The pedestal of a palletizing robot stands on four legs of 150 mm square steel tube, and their feet need bracing against the steel sole plate. Each brace sits in the right angle between a leg's flat side and the plate's top, in line with the neighbouring leg 590 mm away, which has a brace of its own facing it. A cross beam runs 402 mm above the plate. When the robot brakes, a leg pulls or pushes with up to 25 kN and is shoved sideways with about 5 kN, and both reverse with every move. Two braces serve each leg, which makes 2,400 a year.

The load is modest but reverses all day, so the joint needs long welds and a gradual change of stiffness more than it needs strength. A triangle does this: 270 mm along the plate and 390 mm up the leg, which ends 12 mm below the beam and leaves 50 mm to the brace opposite.

It is laser-cut from 10 mm S235, which welds readily to the tube and the plate. If two gussets took the whole 25 kN along their 378 mm upright edges, the shear would be 25,000 / (2 × 10 × 378) = 3.3 MPa.

The inner corner is cut off by 12 mm, so the gusset clears the weld between leg and plate. Both far ends are blunt, 15 mm wide, because a sharp tip would burn away in welding and leave a notch where the weld ends. The part has no holes or bends, and one outline serves both hands.

The part in CadQuery (millimetres):

```python
"""Gusset, drawn lying flat: x runs along the sole plate from the leg's side, y up the leg from the plate's top, z through the thickness."""

import cadquery as cq

GUSSET, GUSSET_PLATE = [(12, 0), (270, 0), (270, 15), (15, 390), (0, 390), (0, 12)], 10

result = cq.Workplane("XY").polyline(GUSSET).close().extrude(GUSSET_PLATE)
```
